Floor of the round book compartment on a library robot, 100 a year. Datum: compartment axis, x rearward, mm.

- Stands on four M6 feet at (±110, ±115), screwed from above.
- Skins round it: inside radius 210, held by 3.5 mm screws from below at radius 199, 81° and 168° either side of the rear.
- Pillars, M6 from below: (0, ±199), (-172.3, ±99.5).
- Door: 8 mm hinge rod at (75.7, 187.3); stop pins, M4 from below, at (89.3, 163.8) and (95.9, -162.8).
- Two drawer slides, 53 wide and 350 long, from x -181 to 169, M4 from above at (-156, ±62), (144, ±62).
- A lead passes a 30 mm grommet at (-187, 0). Once the floor is bolted down, a hand must reach under it to feed the lead up.

Worst load: the full drawer pulled out, 231 N at x 375.

Everything here is a hole pattern in one plane, so the floor is a laser-cut disc, drilled, tapped and anodised. Aluminium keeps weight down. The radius of 209.5 leaves 0.5 mm inside the skins.

With the drawer out, the rear feet carry 231 × 485 / 220 = 509 N. Each takes about 255 N, 53 mm to the side of its slide: 13.5 N m. If a strip 100 mm wide shares that, 6 mm of plate sees 13,500 / 600 = 22 MPa, far below yield.

The slides pull at their front screws with about 231 × 206 / 325 = 146 N for the pair. M4 threads through 6 mm hold that without nuts, which would be hard to reach later.

A slot of 130 × 66 mm lies in the 71 mm gap between the slides and lets a hand through to the lead. The foot screws are countersunk. The rod's hole is 8.2 mm.

CAD program (FreeCAD, mm):

```python
"""Drum floor."""

import FreeCAD as App
import Part
from FreeCAD import Vector
from math import cos, radians, sin, tan


def sind(angle):
    return sin(radians(angle))


def cosd(angle):
    return cos(radians(angle))


def polar(r, angle):
    """A place in plan; angles count from the rear (+x) toward the robot's right (+y)."""
    return (r * cosd(angle), r * sind(angle))


def both(*values):
    return [side * v for v in values for side in (-1, 1)]


def grid(dx, dy, at=(0, 0)):
    """The corners of a pattern dx by dy about a place; a pair if one size is 0."""
    return sorted({(at[0] + x, at[1] + y) for x in both(dx / 2) for y in both(dy / 2)})


CLEAR = {3: 3.4, 4: 4.5, 5: 5.5, 6: 6.6, 8: 9, 2.2: 2.7, 2.9: 3.4, 3.5: 4.5}  # clearance holes by screw
SINK = {3: 6.72, 4: 8.96, 6: 13.44}  # heads to ISO 10642
GROMMET_D = 30
DOOR_OPEN = 110
FRAME_R = 209.5
FLOOR_T = 6
FEET = grid(220, 230)
HAND_HOLE_AT = (-95, 0)
HAND_HOLE = (130, 66)
RIBS = [polar(199, a) for a in both(90, 150)]
SKIN_BLOCK_R = 199
SKIN_ANGLES = [-81, -168, 81, 168]
SKIN_HOLES = [polar(SKIN_BLOCK_R, a) for a in SKIN_ANGLES]
FLOOR_WAY = (-187, 0)
DOOR_RIB_IN = 193
DOOR_TAIL = 76.5
DOOR_PIVOT_R = 202
DOOR_PIVOT_ANGLE = 68
DOOR_PIN_D = 8
ROD_HOLE = 8.2
DOOR_PIVOT, DOOR_STOP_R = polar(DOOR_PIVOT_R, DOOR_PIVOT_ANGLE), DOOR_RIB_IN - DOOR_PIN_D / 2
OPEN_STOP = Vector(*polar(DOOR_STOP_R, DOOR_TAIL - 1.5), 0) - Vector(*DOOR_PIVOT, 0)  # where the rib's tail will meet its pin
DOOR_PINS = [tuple(Vector(*DOOR_PIVOT, 0) + App.Rotation(Vector(0, 0, 1), DOOR_OPEN).multVec(OPEN_STOP))[:2], polar(DOOR_STOP_R, -59.5)]  # open stop, shut stop
SLIDE_AT = grid(0, 124, (-6, 0))
SLIDE_SCREWS = grid(300, 0)
SLIDE_HOLES = [(x + along, y) for x, y in SLIDE_AT for along, _ in SLIDE_SCREWS]
FLOOR_TAPS = {4: SLIDE_HOLES}


def pierce(shape, *patterns):
    """Round holes through the floor; each pattern is {diameter: places}."""
    holes = [
        Part.makeCylinder(d / 2, FLOOR_T + 2, Vector(x, y, -1))
        for pattern in patterns
        for d, places in pattern.items()
        for x, y in places
    ]
    return shape.cut(holes)


def slot(length, width, at):
    """A round-ended slot through the floor, along x."""
    x, y = at
    r = width / 2
    s = length / 2 - r
    z = -1
    a, b = Vector(x - s, y - r, z), Vector(x + s, y - r, z)
    c, d = Vector(x + s, y + r, z), Vector(x - s, y + r, z)
    wire = Part.Wire([
        Part.LineSegment(a, b).toShape(),
        Part.Arc(b, Vector(x + s + r, y, z), c).toShape(),
        Part.LineSegment(c, d).toShape(),
        Part.Arc(d, Vector(x - s - r, y, z), a).toShape(),
    ])
    return Part.Face(wire).extrude(Vector(0, 0, FLOOR_T + 2))


floor = Part.makeCylinder(FRAME_R, FLOOR_T)
floor = pierce(
    floor,
    FLOOR_TAPS,
    {CLEAR[6]: RIBS + FEET, CLEAR[4]: SKIN_HOLES + DOOR_PINS, ROD_HOLE: [DOOR_PIVOT], GROMMET_D: [FLOOR_WAY]},
)
floor = floor.cut(slot(*HAND_HOLE, HAND_HOLE_AT))  # a hand feeds the base's lead up through the grommet

sink_depth = (SINK[6] - CLEAR[6]) / 2 / tan(radians(90 / 2))
floor = floor.cut([
    Part.makeCone(CLEAR[6] / 2, SINK[6] / 2, sink_depth, Vector(x, y, FLOOR_T - sink_depth))
    for x, y in FEET
])

result = floor
Part.show(result)
```
